The cylinder of this press rolls sideways, 165 mm each way, and is then locked by hand. Design the fixed scale that shows its position and gives the lock something to grip. Heights are from the lock screw's axis with the press unloaded.

- Two posts, 16 mm across, carry the scale 160 mm either side of the middle, 26 mm up. They end 8 mm in front of the head's panel.
- The lock's nut slides behind the scale. It is 14 mm wide and 30 high, with a tongue 11 mm high that must be guided.
- A bracket slides in front, 11 mm from the panel and up to 16 mm high. Its pointer's tip is at 32.5.
- Pressing lifts nut, bracket and cylinder by 2 mm.
- The carriage's top face is 21 mm below the axis before that lift.

The operator reads it in steps of 10 mm, in oil and dust. 600 a year.

Scale and clamping rail are one strip, 424 x 55 mm. It is 3 mm thick, which fills the space between the posts' ends and the sliding bracket, so the knob pinches it between bracket and nut.

The slot is 346 mm long: the nut needs 344 for its full travel. It runs from 7 mm below the lock's axis to 8 above. The 11 mm tongue thus has 2.5 mm over it, and still 0.5 when pressing has lifted it by 2. The strip's lower edge is 17 mm below the axis, 2 mm clear of the risen carriage.

There are 33 ticks, one each 10 mm to 160 either side, with every fifth one longer. If they ended at 140, the operator couldn't read the cylinder's place in the last 25 mm of its travel. They sit above the bracket, where the pointer's tip crosses them. They are laser-engraved 0.3 mm deep, so the paint doesn't fill them. But it gives them the strip's own colour, which is hard to read in oil and dust: after painting, they are filled with white enamel, which stands out from the black strip, and the face is wiped clean. S235 lets the posts be welded to the back; paint follows. The weld runs round the upper half of each post only: the posts' undersides are 18 mm above the axis and the risen nut reaches 17, so a 3 mm bead below would foul it by 2 mm.

The model, in CadQuery, shows neither the enamel nor the weld:

```python
"""Scale. Drawn from the middle of its lower edge, 17 mm below the lock's axis, with its back at z = 0. SCALE_Z and LOCK_Z are heights from the floor. The posts are welded to the back round their upper halves only, clear of the lock's nut."""

import cadquery as cq

CROSS_X = 255
SCALE_HALF = 212
SCALE_Z = 1637
SCALE_H = 55
SCALE_T = 3
TICK_PITCH, TICKS_A_SIDE, TICK_W = 10, 16, 2
LOCK_Z = 1654
AXLE_X = 80
AXLE_W = 20
SIDE_TRAVEL = CROSS_X - AXLE_X - AXLE_W / 2


def ticks():
    """Place and ends of each tick; every fifth is long."""
    return [(k * TICK_PITCH, SCALE_H - (8 if k % 5 else 14), SCALE_H - 1) for k in range(-TICKS_A_SIDE, TICKS_A_SIDE + 1)]


plate = (
    cq.Workplane("XY")
    .polyline([
        (-SCALE_HALF, 0),
        (SCALE_HALF, 0),
        (SCALE_HALF, 29),
        (SCALE_HALF - 40, SCALE_H),
        (-SCALE_HALF + 40, SCALE_H),
        (-SCALE_HALF, 29),
    ])
    .close()
    .extrude(SCALE_T)
    .edges("|Z and (not <Y)")
    .fillet(5)
    .edges("|Z and <Y")
    .fillet(2)
)

window = (
    cq.Workplane("XY", origin=(0, LOCK_Z - SCALE_Z - 7, 0))
    .box(2 * SIDE_TRAVEL + 16, 15, SCALE_T, centered=(True, False, False))
    .edges("|Z")
    .fillet(2)
)

# Filled with white enamel after painting
marks = cq.Workplane("XY", origin=(0, 0, SCALE_T))
for x, low, high in ticks():
    marks = marks.moveTo(x, (low + high) / 2).rect(TICK_W, high - low)
marks = marks.extrude(-0.3)

result = plate.cut(window).cut(marks)
```
